Where a cross tube meets a leg of a drone's landing gear, two half shells close round both, and this is one of them. The datum is where the axes cross: the leg is a 25.4 mm tube at 17 degrees from upright, already drilled 3.4 mm through at the datum, square to the plane of both tubes, and the level cross tube is 19.05 mm thick and starts 17 mm from the datum. The joint carries about 56 N from the washing hose hung on the cross tube, 1.8 times that in full climb, plus landing knocks on wet ground; with the other half as its partner, 800 a year are needed.

An angled joint between two tube sizes would take a lot of milling. Moulded in PA6 with 30 % glass, it comes out in one shot, and it doesn't rust or mark the tubes. The parting is the plane of both axes, so the half shell leaves a simple mould.

The walls are about 3 mm. The leg's part is 46 mm long, and the stem reaches 42 mm from the datum, which gives it 25 mm of grip on the cross tube. Each half stops 0.3 mm short of the middle plane; the 0.6 mm gap lets the screws pinch the tubes.

Two M3 screws sit beside the stem, 32 mm out and 16 mm to each side, in bosses joined to it by webs. A third M3 goes through the leg's hole, so the joint can't slide down the leg even if the grip relaxes. A raised pad gives its head a flat seat. Ends, bosses and holes have draft.

CAD program (FreeCAD, mm):

```python
"""Cross tee left. It lies on its side: y is up, the cross tube leaves along -x, and the leg's upper end leans toward that side."""

import math
import FreeCAD as App
import Part
from FreeCAD import Vector

CLEAR = {3: 3.4, 4: 4.5, 5: 5.5, 6: 6.6}
COVER_DRAFT = 1.5
GEAR_D = 25.4
CROSS_D = 19.05
SPLAY = 17
TEE_WALL, TEE_GAP, TEE_BOSS_R, TEE_BOSS_H, TEE_PAD = 3, 0.3, 4.8, 5, 17.3
CROSS_TEE_RUN, CROSS_TEE_STEM, CROSS_TEE_SCREWS = 23, 42, [(-32, -16), (-32, 16)]
X = Vector(1, 0, 0)
Y = Vector(0, 1, 0)
Z = Vector(0, 0, 1)


def pipe(angle, d, start, end):
    """A round bar in the XY plane that leaves the origin at that angle."""
    bar = Part.makeCylinder(d / 2, end - start, Vector(0, 0, start))
    bar.rotate(Vector(0, 0, 0), Y, 90)
    bar.rotate(Vector(0, 0, 0), Z, angle)
    return bar


def prism(points, way):
    """A closed polygon, extruded."""
    return Part.Face(Part.makePolygon(points + points[:1])).extrude(way)


def tee_outside(run_angle, run, stem_angle, stem_d, stem, screws):
    """Half a tee as a solid. It lies on z = TEE_GAP, and the ends of its pipes lean for draft."""
    lean = math.tan(math.radians(COVER_DRAFT))
    height = 20
    parts = []
    for angle, d, start, end in ((run_angle, GEAR_D, -run, run), (stem_angle, stem_d, 0, stem)):
        bar = pipe(angle, d + 2 * TEE_WALL - (0.6 if start == 0 else 0), start, end)
        top_start = start + height * lean if start < 0 else start
        ends = prism([
            Vector(start, -20, 0),
            Vector(end, -20, 0),
            Vector(end - height * lean, -20, height),
            Vector(top_start, -20, height),
        ], Y * 40)
        ends.rotate(Vector(0, 0, 0), Z, angle)
        parts.append(bar.common(ends))

    top_r = TEE_BOSS_R - TEE_BOSS_H * math.tan(math.radians(2))
    for x, y in screws:  # each screw's boss, tied to the stem by a web
        parts.append(Part.makeCone(TEE_BOSS_R, top_r, TEE_BOSS_H, Vector(x, y, 0)))
        parts.append(prism([
            Vector(x - TEE_BOSS_R, y, 0),
            Vector(x + TEE_BOSS_R, y, 0),
            Vector(x + top_r, y, TEE_BOSS_H),
            Vector(x - top_r, y, TEE_BOSS_H),
        ], Vector(0, -y, 0)))
    parts.append(Part.makeCone(TEE_BOSS_R + 0.5, TEE_BOSS_R - 0.3, TEE_PAD))  # seat of the bolt through the run

    outside = parts[0].multiFuse(parts[1:]).removeSplitter()
    below = Part.makeBox(200, 200, 50, Vector(-100, -100, TEE_GAP - 50))
    return outside.cut(below)


def tee_room(run_angle, run, stem_angle, stem_d, stem, screws):
    room = [pipe(run_angle, GEAR_D + 0.02, -run - 5, run + 5), pipe(stem_angle, stem_d, 0, stem + 5)]
    for x, y in screws + [(0, 0)]:
        room.append(Part.makeCone(CLEAR[3] / 2 + 0.15, CLEAR[3] / 2 - 0.05, 20, Vector(x, y, 0)))
    return room[0].multiFuse(room[1:])


def tee(*sizes):
    return tee_outside(*sizes).cut(tee_room(*sizes)).removeSplitter()


CROSS_TEE_LEFT = (90 + SPLAY, CROSS_TEE_RUN, 180, CROSS_D, CROSS_TEE_STEM, CROSS_TEE_SCREWS)

result = tee(*CROSS_TEE_LEFT)
Part.show(result)
```
